- Job: the floor of a small wheeled toy spider. It carries the works and closes the shell from below.
- Datum: ground z = 0, centre plane x = 0, nose toward −y; mm.
- Shell: inner oval 47.7 × 50.3 about y = 0.6, rim at z = 5. Ahead of it a nose, of inner half width 13.4 at y = −24, 10.7 at −42 and 6.4 at −48.9. Four 1.7 screws from below at (±6.6, −45.2) and (±20.4, 4.5); boss ends at z = 8.3.
- Wheels: 20 diameter, axle at y = −2.3, z = 10, tyres at x = ±12.9 to 15.4. The left wheel's hub, 13 across, reaches in to x = 9.9. About the same axis turn the right wheel's gear, radius 9.35, at x = −12.5 to −10.7, and the left gear, radius 4.5, at x = −3.6 to 0.7.
- Nose roller: 6.4 × 4.2, on a 1.5 pin at y = −33.8, z = 3.2.
- Gearbox: two plates, x = ±8.2 to 9.4, from y = −18.2. Its largest gear, the crank wheel, has radius 10.1 about y = −15.5, z = 14.2.
- Legs: 2 mm dowels at (±6.3, −38.3) and (±6.3, −30.3).
- Cells: three, 11.6 × 5.4, in a row along x at y = 14, z = 12.3, changed from below.
- Slide switch: 8.5 × 3.7 at (−11.35, −17), worked from below.
- Hatch under the cells: 1.2 thick, x = −10 to 10.5, y = 6.6 to 21.5, flush with the belly. A tab 6 wide hooks over the floor at its +x end; at the other an ear 6.4 wide reaches out to x = −17.5. An M2 screw through the ear at (−14.3, 13.8) runs into a nut in the chassis, so that the cells come out only with a tool. A washer on top of the ear, 3.2 × 0.25, keeps the screw in the hatch.
- Contacts: sprung strips 5 wide at x = −9.3 (plus) and 10.3 (minus), dropped in from above to hang by shoulders 7.6 wide at z = 18.4.
- Link to the legs: slides 1.25 each way along y, underside at z = 6.9. Its plate is 7.8 wide, its stem lies at x = −6.9 to −4.
- Cover: held from above by 1.7 screws at (0, −43.9), where it rests at z = 15.2, and (0, 11.5), at z = 24.6.
- Load: 50 N on the toy's back. Smooth floors.
- 200,000 a year.

So many seats in one piece mean a moulding. ABS holds its size and takes thread-forming screws. The floor is 1.2 mm thick and stays 0.2 mm inside the shell's oval.

The large gear reaches down to z = 4.1, below the floor's underside at 5. A round blister of 12.3 mm radius houses it and still clears the ground by 2.2 mm. The middle of the belly is dropped 0.8 mm as a panel, hollowed from above.

The roller hangs between two lugs, with its pin pressed into both. They end only 0.4 mm above the ground, which suits smooth floors alone.

The cells lie under a round-roofed bay of 6 mm radius, open below, with plus and minus moulded in its roof. Dowels stand in blind posts. Low ribs locate plates and switch, so the works drop in from above. Slides in the mould draw the roller's pin holes; the rest is cored up or down.

The model, in build123d:

```python
"""Chassis."""

import functools
import math
from build123d import *

WALL = 1.2
DRAFT = 0.7  # degrees, on ribs, posts and pockets
LEAD_IN = 0.3
PLAY = 0.15  # end float, and room round what is laid in
RUN = 0.1  # room beside the sliding link, and over the flats of the nut
TIGHT, SNUG = 0.04, 0.02  # pressed bores under their pins: tight for the roller's, snug for the legs' dowels
GAP = 0.2  # between two mouldings that nest or run on each other
SHUT_OFF = 3.5  # degrees, where the halves of a mould shut on each other
BELLY = 5  # underside of chassis and rim of shell, above the floor
FLOOR = BELLY + WALL
SCREW_PILOT = 1.35
SCREW_CLEAR = 1.9
SCREW_BOSS = 3.6
ABDOMEN_Y, ABDOMEN_STRETCH = 0.6, 1.055  # middle of the abdomen; its length over its width
NOSE_SCREW, RIM_SCREW = (6.6, -45.2), (20.4, 4.5)
SHELL_SCREWS = [(side * x, y) for x, y in (NOSE_SCREW, RIM_SCREW) for side in (1, -1)]
SCREW_SEAT, SCREW_WELL = 7.1, 3.6  # counterbores in the belly
BOSS_FOOT = SCREW_SEAT + WALL
POST_X = 6.3
POST_FRONT_Y = -38.3
POST_REAR_Y = -30.3
POST_D = 2
POSTS = [(side * POST_X, y) for y in (POST_FRONT_Y, POST_REAR_Y) for side in (1, -1)]
HUB_BOTTOM = 9.2
HUB_TOP = 15
CHASSIS_HALF = 23.65  # across the abdomen
CHASSIS_TAIL = ABDOMEN_Y + CHASSIS_HALF * ABDOMEN_STRETCH - 0.35  # a flat keeps its gate off the shell
CHASSIS_NOSE = [(5.9, -48.7), (8.1, -47.7), (9.6, -45.5), (10.4, -42), (13.1, -24), (13.3, -17)]  # left edge, from the front
RIM, NOSE_WALL_TOP, SIDE_WALL_TOP, SIDE_WALL_Y = 1.1, 9, 10.2, (-42, -21.4)
MOUTH_SLIT = (6, 0.8)
PANEL_HALF, PANEL_Y, PANEL_DROP = 7.7, (-28.3, 5.7), 0.8  # middle of the belly, dropped below the rest
BLISTER_AT, BLISTER_R, BLISTER_HALF = (-14.9, 14.5), 12.3, 5.1  # clears the crank wheel
CROSS_SLOT, SMALL_SLOT = ((0, -25.8), 6, 1.8), ((-9.3, -24.7), 2.6, 1)  # middle, length, width
NOSE_HOLE_Y, NOSE_HOLE, NOSE_HOLE_TOP = -43.3, 2.3, 8.5
WHEEL_SLOT_X, WHEEL_SLOT, HUB_SLOT_X, HUB_SLOT, GEAR_SLOT = (12.5, 16.7), 20, 9.5, 16, 17.8
ROLLER_Y, ROLLER_D, ROLLER_WIDTH = -33.8, 6.4, 4.2
LUG_X, LUG_D, SOFT_EDGE = (2.35, 6), 5.6, 0.7
LUG_RELIEF, LUG_RELIEF_DEPTH = 3.8, 0.6  # the roller's gate runs free in either lug
COVER_SCREW_Y, BOARD_SCREW_Y, POST_FOOT, POST_FLOOR = -43.9, 11.5, 4.2, 6.3
SWITCH_AT, SWITCH_WINDOW, SWITCH_SEAT = (-11.35, -17), (4, 5), BELLY + 1
BAY_X, BAY_Y, BAY_Z, BAY_R, BAY_HALF, BAY_WALL = 0.5, 14, 12.3, 6, 9.8, 1.1
HATCH_X, HATCH_Y, HATCH_NOTCH = (-10, 10.5), (6.6, 21.5), (8.2, 8)
EAR_AT = (-14.3, 13.8)
EAR_D = 6.4
EAR_TOP = 7.8
TAB_WIDTH, TAB_OUT = 6, 1.2
FRAME_TOP, EAR_HOLE = FLOOR + WALL, 2.3
NUT_SEAT, NUT_FLATS, NUT_HEIGHT = EAR_TOP + 1.3, 4, 1.6  # ISO 4032 M2
RETAINER = (1.6, 3.2, 0.25)
POLE_MARK, POLE_MARK_X = (3.4, 0.8, 0.25), 3.8  # plus and minus in the roof of the bay: length, width, depth; distance from its middle
CONTACT_WIDTH = 5
TAG_WIDTH = 7.6
SHOULDER_Z = 18.4
CONTACT_WINDOW, TAG_SLOT, TAG_GUIDE = 3.1, 0.45, 2
WHEEL_D = 20
AXLE_Y = -2.3
AXLE_D = 1.5
AXLE = (AXLE_Y, WHEEL_D / 2)
FINE = 0.4
SHIFT = 0.3
CRANK_TEETH = 49
LEFT_TEETH = 21
WHEEL_GEAR_X = (-12.5, -10.7)
LEFT_GEAR_X = (-3.6, 0.7)
RIGHT_PLATE_X, LEFT_PLATE_X = (-9.4, -8.2), (8.2, 9.4)
CRANK_Z = 14.2
PLATE_Y = (-18.2, 6.5)
PLATE_TOP = 24.6


def centres(teeth, other, module=FINE):
    return module * (teeth + other) / 2


CRANK = (AXLE_Y - math.sqrt((centres(CRANK_TEETH, LEFT_TEETH) - SHIFT * FINE) ** 2 - (CRANK_Z - AXLE[1]) ** 2), CRANK_Z)  # two wheels: their backlash is in this distance
LINK_Z = (6.9, 8)
LINK_HALF = 3.9
LINK_STEM_X = (-6.9, -4)
LINK_RESTS_Y = (-23, -7.6)
LEG_DECK = HUB_TOP + GAP
SWITCH_L = 8.5
SWITCH_W = 3.7
ON = (Align.CENTER, Align.CENTER, Align.MIN)


def tan(degrees):
    return math.tan(math.radians(degrees))


def post(x, y, d, root, tip):
    """A drafted round post or hole along z; d holds at its tip."""
    height = abs(tip - root)
    return Solid.make_cone(d / 2 + height * tan(DRAFT), d / 2, height, Plane((x, y, root), x_dir=(1, 0, 0), z_dir=(0, 0, tip - root)))


def rib(x0, x1, y0, y1, root, tip):
    """A drafted rib or pocket along z; its sizes hold at its tip."""
    grow = abs(tip - root) * tan(DRAFT)
    with BuildPart() as block:
        with BuildSketch(Plane.XY.offset(root)):
            with Locations(((x0 + x1) / 2, (y0 + y1) / 2)):
                Rectangle(abs(x1 - x0) + 2 * grow, abs(y1 - y0) + 2 * grow)
        extrude(amount=tip - root, taper=DRAFT)
    return block.part


def bore(x, y, d, mouth, end, draft=0, lead=LEAD_IN):
    """A hole along z with a lead-in at its mouth; d holds at its end."""
    way, wide = math.copysign(1, end - mouth), d / 2 + abs(end - mouth) * tan(draft)
    lead = min(lead, d / 5)
    outline = [(0, mouth), (wide + lead, mouth), (wide, mouth + way * lead), (d / 2, end), (0, end)]
    return Pos(x, y) * Solid.revolve(Face(Wire.make_polygon([(r, 0, z) for r, z in outline])), 360, Axis.Z)


def rod(at, d, x0, x1):
    """A cylinder along x through y, z."""
    return Solid.make_cylinder(d / 2, abs(x1 - x0), Plane.YZ.offset(min(x0, x1)).shift_origin((min(x0, x1), *at)))


def nose_outline(inset=0.0):
    with BuildSketch() as nose:
        Polygon(*CHASSIS_NOSE, *[(-x, y) for x, y in CHASSIS_NOSE[::-1]], align=None)
        fillet([v for v in nose.vertices() if v.Y < CHASSIS_NOSE[3][1] - 1], 3)
        if inset:
            offset(amount=-inset)
    return nose.sketch


def hatch_outline(grow=0.0):
    (x0, x1), (y0, y1), (notch_x, notch_y) = HATCH_X, HATCH_Y, HATCH_NOTCH
    with BuildSketch() as outline:
        Polygon((-notch_x, y0), (notch_x, y0), (notch_x, notch_y), (x1, notch_y), (x1, y1), (x0, y1), (x0, notch_y), (-notch_x, notch_y), align=None)
        with Locations((EAR_AT[0] + EAR_D / 2, EAR_AT[1])):
            SlotCenterToCenter(EAR_D, EAR_D)
        if grow:
            offset(amount=grow, kind=Kind.INTERSECTION)
    return outline.sketch


def bay(grow, foot):
    """The round-roofed bay of the cells."""
    r = BAY_R + grow
    with BuildPart() as arch:
        with BuildSketch(Plane.YZ):
            with BuildLine():
                spread = (BAY_Z - foot) * tan(DRAFT)
                Polyline((BAY_Y - r, BAY_Z), (BAY_Y - r - spread, foot), (BAY_Y + r + spread, foot), (BAY_Y + r, BAY_Z))
                CenterArc((BAY_Y, BAY_Z), r, 0, 180)
            make_face()
        extrude(amount=2 * BAY_HALF, both=True)
        add(rib(BAY_X - BAY_HALF - grow, BAY_X + BAY_HALF + grow, 0, 2 * BAY_Y, foot, BAY_Z + r + 0.01), mode=Mode.INTERSECT)
    return arch.part


def blister(inset):
    with BuildPart() as bulge:
        add(rod(BLISTER_AT, 2 * (BLISTER_R - inset), inset - BLISTER_HALF, BLISTER_HALF - inset))
        if not inset:
            fillet(bulge.edges().filter_by(GeomType.CIRCLE), SOFT_EDGE)
        split(bisect_by=Plane.XY.offset(BELLY + inset), keep=Keep.BOTTOM)
    return bulge.part


def roller_bores():
    return [rod((ROLLER_Y, ROLLER_D / 2), AXLE_D - TIGHT, side * (LUG_X[0] - 0.1), side * (LUG_X[1] + 0.5)) for side in (1, -1)]


def lug_relief():
    """Through the inner faces of both lugs, round the pin and open to the top"""
    (y, z), r, half = ROLLER, LUG_RELIEF / 2, LUG_X[0] + LUG_RELIEF_DEPTH
    with BuildPart() as relief:
        with BuildSketch(Plane.YZ):
            with BuildLine():
                spread = (FRAME_TOP - z) * tan(SHUT_OFF)
                Polyline((y - r, z), (y - r - spread, FRAME_TOP), (y + r + spread, FRAME_TOP), (y + r, z))
                CenterArc((y, z), r, 180, 180)
            make_face()
        extrude(amount=LUG_X[1], both=True)
        add(rib(-half, half, y - LUG_D, y + LUG_D, FRAME_TOP, 0), mode=Mode.INTERSECT)
    return relief.part


@functools.cache
def belly_pockets():
    """All that is cored from below."""
    long, wide, deep = POLE_MARK
    with BuildPart() as marks:  # the cells' cans go to the right
        with BuildSketch(Plane.XY.offset(BAY_Z)):
            with Locations(*[(BAY_X + side * POLE_MARK_X, BAY_Y) for side in (1, -1)]):
                Rectangle(long, wide)
            with Locations((BAY_X - POLE_MARK_X, BAY_Y)):
                Rectangle(wide, long)
        extrude(amount=BAY_R + deep + 1)
        add(rod((BAY_Y, BAY_Z), 2 * (BAY_R + deep), -BAY_HALF, BAY_HALF), mode=Mode.INTERSECT)
    with BuildPart() as pockets:
        with BuildSketch(Plane.XY.offset(BELLY)):
            add(hatch_outline(GAP))
            with Locations((HATCH_X[1], BAY_Y)):
                Rectangle(2 * (TAB_OUT + GAP), TAB_WIDTH + 2 * GAP)
            with Locations((EAR_AT[0] + 0.3, EAR_AT[1] - EAR_D / 2)):  # for a finger nail
                RectangleRounded(4.6, 2.8, 0.8)
        extrude(amount=WALL)
        add(rib(BAY_X + BAY_HALF - 0.5, HATCH_X[1] + TAB_OUT, BAY_Y - TAB_WIDTH / 2 - PLAY, BAY_Y + TAB_WIDTH / 2 + PLAY, FLOOR, EAR_TOP))  # room for the tab
        add(post(*EAR_AT, EAR_D + GAP, FLOOR, EAR_TOP))
        add([post(*EAR_AT, EAR_HOLE, EAR_TOP, NUT_SEAT), post(*EAR_AT, RETAINER[1] + GAP, EAR_TOP, EAR_TOP + RETAINER[2] + PLAY)])
        add(bay(0, FLOOR))
        add(marks.part)
        for side in (1, -1):  # windows for the contacts
            wall, half = BAY_X + side * BAY_HALF, CONTACT_WIDTH / 2 + PLAY
            with Locations((wall - side * CONTACT_WINDOW / 2, BAY_Y, SHOULDER_Z - 1)):
                Box(CONTACT_WINDOW, 2 * half, TAG_GUIDE + 1, align=ON)
        for x, y in SHELL_SCREWS:
            add(post(x, y, SCREW_WELL, BELLY, SCREW_SEAT))
            add(post(x, y, SCREW_CLEAR, SCREW_SEAT, BOSS_FOOT))
        add(post(0, NOSE_HOLE_Y, NOSE_HOLE, BELLY, NOSE_HOLE_TOP))
    return pockets.part


@functools.cache
def make_chassis():
    with BuildPart() as envelope:  # the room that the shell leaves
        with BuildSketch(Plane.XY.offset(BELLY)):
            with Locations((0, ABDOMEN_Y)):
                Ellipse(CHASSIS_HALF, CHASSIS_HALF * ABDOMEN_STRETCH)
        extrude(amount=NUT_SEAT - BELLY)
    with BuildPart() as hatch_frame:  # ledge for the hatch
        with BuildSketch(Plane.XY.offset(FLOOR)):
            add(hatch_outline(GAP + BAY_WALL))
            with Locations((EAR_AT[0] + 0.3, EAR_AT[1] - EAR_D / 2)):
                RectangleRounded(6.6, 4.4, 1)
            with Locations((HATCH_X[1] + 2, BAY_Y)):
                Rectangle(4, TAB_WIDTH + 2 * GAP, mode=Mode.SUBTRACT)
        extrude(amount=WALL)
        add(post(*EAR_AT, EAR_D + GAP + 2, FLOOR, NUT_SEAT))
        add(envelope.part, mode=Mode.INTERSECT)
    with BuildPart() as walls:
        with BuildSketch(Plane.XY.offset(BELLY)):
            add(nose_outline())
        extrude(amount=SIDE_WALL_TOP - BELLY, taper=DRAFT)
        with BuildSketch(Plane.XY.offset(SIDE_WALL_TOP)):
            add(nose_outline(RIM))
        extrude(amount=FLOOR - SIDE_WALL_TOP, taper=DRAFT, mode=Mode.SUBTRACT)
        add(rib(-20, 20, SIDE_WALL_Y[1], 0, SIDE_WALL_TOP, FLOOR), mode=Mode.SUBTRACT)
        add(rib(-20, 20, -60, SIDE_WALL_Y[0], SIDE_WALL_TOP, NOSE_WALL_TOP), mode=Mode.SUBTRACT)
        add(rib(-MOUTH_SLIT[0] / 2, MOUTH_SLIT[0] / 2, -60, COVER_SCREW_Y, NOSE_WALL_TOP, NOSE_WALL_TOP - MOUTH_SLIT[1]), mode=Mode.SUBTRACT)
    with BuildPart() as lugs:
        with BuildSketch(Plane.YZ):
            with BuildLine():
                foot = LUG_D / 2 + 0.2
                Polyline((ROLLER_Y - LUG_D / 2, ROLLER_D / 2), (ROLLER_Y - foot, BELLY), (ROLLER_Y + foot, BELLY), (ROLLER_Y + LUG_D / 2, ROLLER_D / 2))
                CenterArc((ROLLER_Y, ROLLER_D / 2), LUG_D / 2, 180, 180)
            make_face()
        extrude(amount=2 * LUG_X[1], both=True)
        add(rib(-LUG_X[1], LUG_X[1], -40, -28, BELLY, 0), mode=Mode.INTERSECT)
        add(rib(0.06 - LUG_X[0], LUG_X[0] - 0.06, -40, -28, 0, BELLY), mode=Mode.SUBTRACT)
        fillet([e for e in lugs.edges() if e.center().Z < BELLY - 0.1 and e.bounding_box().size.X < 0.2], SOFT_EDGE)
    with BuildPart() as chassis:
        with BuildSketch(Plane.XY.offset(BELLY)):
            with Locations((0, ABDOMEN_Y)):
                Ellipse(CHASSIS_HALF, CHASSIS_HALF * ABDOMEN_STRETCH)
            split(bisect_by=Plane.XZ.offset(-CHASSIS_TAIL))
        extrude(amount=WALL)
        add([walls.part, hatch_frame.part, lugs.part, bay(BAY_WALL, FLOOR)])
        add(rib(-PANEL_HALF, PANEL_HALF, *PANEL_Y, BELLY, BELLY - PANEL_DROP))
        add(blister(0))
        add(rib(WALL - PANEL_HALF, PANEL_HALF - WALL, PANEL_Y[0] + WALL, PANEL_Y[1] - WALL, FLOOR, FLOOR - PANEL_DROP), mode=Mode.SUBTRACT)
        add(blister(RIM), mode=Mode.SUBTRACT)
        add(rod(AXLE, FINE * LEFT_TEETH + 1.4, LEFT_GEAR_X[0] - 0.4, LEFT_GEAR_X[1] + 0.4), mode=Mode.SUBTRACT)  # room for the left gear
        # Feet of the legs' posts, and ledges and rails for the link
        for side in (1, -1):
            add(rib(side * (LINK_HALF + RUN), side * (LINK_HALF + RUN + 1), POST_FRONT_Y, POST_REAR_Y, FLOOR, LINK_Z[1] + 0.5))
            add(rib(side * (LINK_HALF - 1.1), side * (LINK_HALF + 0.5), POST_FRONT_Y - 1, POST_REAR_Y + 1, FLOOR, LINK_Z[0] - 0.05))
        add([post(*at, POST_FOOT, FLOOR, HUB_BOTTOM - 0.05) for at in POSTS])
        add([bore(*at, POST_D - SNUG, HUB_BOTTOM - 0.05, POST_FLOOR) for at in POSTS], mode=Mode.SUBTRACT)
        add([rib(LINK_STEM_X[0] - 0.4, LINK_STEM_X[1] - 0.4, y - 0.5, y + 0.5, FLOOR - PANEL_DROP, LINK_Z[0] - 0.05) for y in LINK_RESTS_Y])
        # Screw bosses
        add([post(0, NOSE_HOLE_Y - 0.3, SCREW_BOSS + 0.8, FLOOR, HUB_BOTTOM - GAP), post(0, COVER_SCREW_Y, SCREW_BOSS, FLOOR, LEG_DECK)])
        add(post(0, BOARD_SCREW_Y, SCREW_BOSS, BAY_Z + 3, PLATE_TOP))
        add([bore(0, COVER_SCREW_Y, SCREW_PILOT, LEG_DECK, LEG_DECK - 5.6), bore(0, BOARD_SCREW_Y, SCREW_PILOT, PLATE_TOP, PLATE_TOP - 5.7)], mode=Mode.SUBTRACT)
        for x, y in SHELL_SCREWS:
            add(post(x, y, SCREW_WELL + (2 if y > 0 else 1.5), FLOOR, NOSE_WALL_TOP if y > 0 else BOSS_FOOT))
            add(post(x, y, SCREW_BOSS + 2 * GAP, NOSE_WALL_TOP, BOSS_FOOT), mode=Mode.SUBTRACT)
        add(post(*EAR_AT, EAR_D + GAP, NUT_SEAT, NUT_SEAT + NUT_HEIGHT))
        with BuildSketch(Plane.XY.offset(NUT_SEAT)):  # pocket of the hatch's nut
            with Locations(EAR_AT):
                RegularPolygon((NUT_FLATS + RUN) / 2, 6, major_radius=False)
        extrude(amount=NUT_HEIGHT, taper=-3, mode=Mode.SUBTRACT)
        for side in (1, -1):  # guides of the contacts
            wall, half = BAY_X + side * BAY_HALF, TAG_WIDTH / 2 + PLAY
            add(rib(wall - side * (TAG_SLOT + 1), wall + side, BAY_Y - half - 1, BAY_Y + half + 1, BAY_Z + 3, SHOULDER_Z + TAG_GUIDE))
            with Locations((wall - side * TAG_SLOT / 2, BAY_Y, SHOULDER_Z)):
                Box(TAG_SLOT, 2 * half, TAG_GUIDE, align=ON, mode=Mode.SUBTRACT)
        # Ribs that locate the gearbox and the switch
        for x0, x1, inner, way in ((*RIGHT_PLATE_X, RIGHT_PLATE_X[1], 1), (*LEFT_PLATE_X, LEFT_PLATE_X[0], -1)):
            add(rib(inner + way * PLAY, inner + way * (PLAY + 1), PLATE_Y[0] - 1, AXLE_Y + 3, FLOOR - PANEL_DROP, FRAME_TOP + 0.4))
            add(rib(x0 + 0.1, x1 + 0.3, PLATE_Y[0] - PLAY - 1, PLATE_Y[0] - PLAY, FLOOR, FRAME_TOP + 0.4))
        add(rib(LEFT_PLATE_X[1] + PLAY, LEFT_PLATE_X[1] + PLAY + 1, PLATE_Y[0] - 1, CRANK[0] + 3, FLOOR, FRAME_TOP + 0.4))
        x, y = SWITCH_AT
        half_x, half_y = (SWITCH_W + GAP) / 2, (SWITCH_L + GAP) / 2
        add(rib(x - 1, x + half_x + 1, y - half_y - WALL, y - half_y, FLOOR, FRAME_TOP + 0.4))
        add(rib(x + half_x, x + half_x + 1, y - half_y - WALL, y - SWITCH_WINDOW[1] / 2, FLOOR, FRAME_TOP + 0.4))
        add(rib(x - 1.1, x + 1.7, y + half_y, y + half_y + 1, FLOOR, FRAME_TOP))
        add(rib(x - half_x - 1, x - half_x, y + SWITCH_WINDOW[1] / 2, y + half_y, FLOOR, FRAME_TOP + 0.4))
        add(rib(x - half_x + 0.02, x + half_x - 0.02, y - half_y + 0.02, y + half_y - 0.02, FLOOR, SWITCH_SEAT), mode=Mode.SUBTRACT)
        add(rib(-WHEEL_SLOT_X[0] - 0.4, WHEEL_GEAR_X[1] + 0.4, AXLE_Y, AXLE_Y + WHEEL_D / 2 - 0.3, BAY_Z + BAY_R, FLOOR), mode=Mode.SUBTRACT)  # room for the wheel gear
        add(belly_pockets(), mode=Mode.SUBTRACT)
        add([*roller_bores(), lug_relief()], mode=Mode.SUBTRACT)
        with BuildSketch(Plane.XY.offset(BELLY)):
            for side, inner in ((1, HUB_SLOT), (-1, GEAR_SLOT)):
                with Locations((side * sum(WHEEL_SLOT_X) / 2, AXLE_Y)):
                    Rectangle(WHEEL_SLOT_X[1] - WHEEL_SLOT_X[0], WHEEL_SLOT)
                with Locations((side * (HUB_SLOT_X + WHEEL_SLOT_X[0]) / 2, AXLE_Y)):
                    Rectangle(WHEEL_SLOT_X[0] - HUB_SLOT_X, inner)
            with Locations((0, ROLLER_Y)):
                Rectangle(ROLLER_WIDTH + 0.3, ROLLER_D - 0.4)
            with Locations(SWITCH_AT):
                Rectangle(*SWITCH_WINDOW)
            with Locations(SMALL_SLOT[0]):
                Rectangle(*SMALL_SLOT[1:])
        extrude(amount=FRAME_TOP - BELLY, mode=Mode.SUBTRACT)
        with BuildSketch(Plane.XY.offset(BELLY - PANEL_DROP)):
            with Locations(CROSS_SLOT[0]):
                SlotOverall(*CROSS_SLOT[1:])
        extrude(amount=WALL, mode=Mode.SUBTRACT)
    return chassis.part


ROLLER = (ROLLER_Y, ROLLER_D / 2)

result = make_chassis()
```
